One of two nested leaves that take a pole's 600 A from a sliding busbar to a fixed copper bar; this one carries 300 A. Measure x from the busbar's middle, y from the connector's mounting face (rack negative), z from mid-height.

- Busbar face at x 3, end eased over 2 mm and stopping at y -7.5 or deeper; wipe 6 mm or more.
- Copper bar face at x 10, 29 high. Four M4 screws at y 29 and 43, z ±6.25; two 2.5 mm pins at y 24, z ±9.
- The second leaf is clamped on this one's inner face; ahead of y 11 its back lies within x 4.9, and it ends at y -18.4.
- A steel spring presses on this leaf's back near y -13. Five of its tines, 0.9 wide, pass through at z 0, ±4.4 and ±8.8.
- The room ends at y -24.8. Cut tips must hide behind the slot's bevel, from x 4.1 there to 3.4 at y -23.7.
- 100,000 a year.

Current and softness pull against each other here. Copper strip 1.5 mm thick, cut into six fingers 3.1 mm wide, gives 28 mm² or 10.8 A/mm² at 300 A, and still bends easily. A progressive die makes it, and it is silver plated over nickel.

Slots of 1.3 mm between the fingers pass the 0.9 mm tines with 0.2 mm to spare on each side. From the clamped root the leaf steps inward at 25 degrees and runs over the second leaf. It then drops steeply to a rounded crest at y = -21.4, ahead of that leaf's tips. The wipe there is 21.4 - 7.5 - 2 = 11.9 mm at the least.

The crest is formed 2.3 mm from the middle, so the busbar must push it outward. The ends flare out at 42 degrees to 4.1 mm, where the cut edges lie about 0.1 mm behind the slot's bevel. The steel spring's preload uses up that margin, so stubbing is to be tested.

The model, in CadQuery:

```python
"""Outer contact leaf."""

from math import cos, radians, sin, tan
import cadquery as cq

NOSE_L = 28
BAR_T = 6
BAR_X = 13
SINK_START = 19
SINK_L = 34
FIN_PITCH = 2.5
SCREW_PITCH = (14, 5 * FIN_PITCH)
JOINT_HOLE = 4.5
PIN_D = 2.5
PIN_Y = 24
PIN_PITCH = 18
LEAF_T, LEAF_R, LEAF_W, LEAF_SHOULDER, LEAF_CORNER = 1.5, 1.5, 28, 21, 0.8
FINGERS, FINGER_W, FINGER_GAP, FINGER_ROOT = (6, 5), (3.1, 3.8), 1.3, (4, 21)
LEAF_END, CONTACT_Y = (49, 51), (-21.4, -15.5)  # the inner row wipes 6 at the least
JOG_Y, JOG_ANGLE = (14.5, 19.2), 25
BEAM_X = ((6, 6), (4.1, 3.6))  # at the jog and at the knee
RAMP, FLARE, TIP_X = (57, 12), (42, 30), (4.1, 3.5)  # the cut tips lie behind the slot's wall and bevel, out of the busbar's way
FREE_GAP = 4.6  # drawn unmated, at its widest: on the busbar an outer finger presses with 5 N and an inner with 8 N
STACK_X = BAR_X - BAR_T / 2
JOINT_Y = SINK_START + SINK_L / 2
SCREWS = [(JOINT_Y + i * SCREW_PITCH[0] / 2, j * SCREW_PITCH[1] / 2) for i in (-1, 1) for j in (-1, 1)]
PINS = [(PIN_Y, j * PIN_PITCH / 2) for j in (-1, 1)]
FINGER_PITCH = [width + FINGER_GAP for width in FINGER_W]
COMB_W = [count * pitch - FINGER_GAP for count, pitch in zip(FINGERS, FINGER_PITCH)]


def formed(line, thickness, radius):
    """The edge view of a strip bent along line."""
    points = [cq.Vector(*point) for point in line]
    runs = [(b - a).normalized() for a, b in zip(points, points[1:])]
    normals = [cq.Vector(-run.y, run.x) for run in runs]
    half, middle_r = thickness / 2, radius + thickness / 2

    bends = []  # (centre, signed radius, normals at the start, middle and end)
    for k, corner in enumerate(points[1:-1]):
        before, after = normals[k], normals[k + 1]
        middle = (before + after).normalized()
        bend_r = middle_r if before.dot(runs[k + 1]) > 0 else -middle_r
        centre = corner + middle * (bend_r / middle.dot(before))
        bends.append((centre, bend_r, (before, middle, after)))

    # along one side to the tip, and back along the other
    start = points[0] + normals[0] * half
    edge = cq.Workplane("XY").moveTo(start.x, start.y)
    for centre, bend_r, directions in bends:
        a, b, c = [centre + n * (half - bend_r) for n in directions]
        edge = edge.lineTo(a.x, a.y).threePointArc((b.x, b.y), (c.x, c.y))
    for side in (half, -half):
        tip = points[-1] + normals[-1] * side
        edge = edge.lineTo(tip.x, tip.y)
    for centre, bend_r, directions in reversed(bends):
        a, b, c = [centre + n * (-half - bend_r) for n in reversed(directions)]
        edge = edge.lineTo(a.x, a.y).threePointArc((b.x, b.y), (c.x, c.y))
    end = points[0] - normals[0] * half
    return edge.lineTo(end.x, end.y).close()


def leaf_line(i):
    """Corners of the middle line of leaf i, from its rear end to the fingers' tips."""
    root, (heel, knee) = STACK_X - (i + 0.5) * LEAF_T, BEAM_X[i]
    ramp, flare, radius = radians(RAMP[i]), radians(FLARE[i]), LEAF_R + LEAF_T / 2
    reach, lean = radius / cos((ramp + flare) / 2), (ramp - flare) / 2  # from the crest's centre to its corner
    x, y = (FREE_GAP + LEAF_T) / 2 + radius - reach * cos(lean), CONTACT_Y[i] + reach * sin(lean)
    tip = TIP_X[i] + LEAF_T / 2 * cos(flare)
    return [(root, LEAF_END[i]), (root, JOG_Y[i]), (heel, JOG_Y[i] - (root - heel) / tan(radians(JOG_ANGLE))),
            (knee, y + (knee - x) / tan(ramp)), (x, y), (tip, y - (tip - x) / tan(flare))]


def make_contact_leaf(i):
    leaf = formed(leaf_line(i), LEAF_T, LEAF_R).extrude(LEAF_W / 2, both=True)
    gaps = (
        cq.Workplane("YZ", origin=(0, FINGER_ROOT[i] - NOSE_L, 0))
        .rarray(1, FINGER_PITCH[i], 1, FINGERS[i] - 1)
        .slot2D(2 * NOSE_L, FINGER_GAP)
        .extrude(BAR_X)
    )
    shoulders = (
        cq.Workplane("YZ", origin=(0, LEAF_SHOULDER - NOSE_L, 0))
        .rarray(1, COMB_W[i] + LEAF_W, 1, 2)
        .rect(2 * NOSE_L, LEAF_W)
        .extrude(BAR_X)
        .edges("|X")
        .fillet(LEAF_CORNER)
    )
    screw_holes = cq.Workplane("YZ").pushPoints(SCREWS).circle(JOINT_HOLE / 2).extrude(BAR_X)
    pin_holes = cq.Workplane("YZ").pushPoints(PINS).circle(PIN_D / 2).extrude(BAR_X)
    return (
        leaf.cut(gaps)
        .cut(shoulders)
        .cut(screw_holes)
        .cut(pin_holes)
        .faces(">Y")
        .edges("|X")
        .fillet(LEAF_CORNER)
    )


result = make_contact_leaf(0)
```
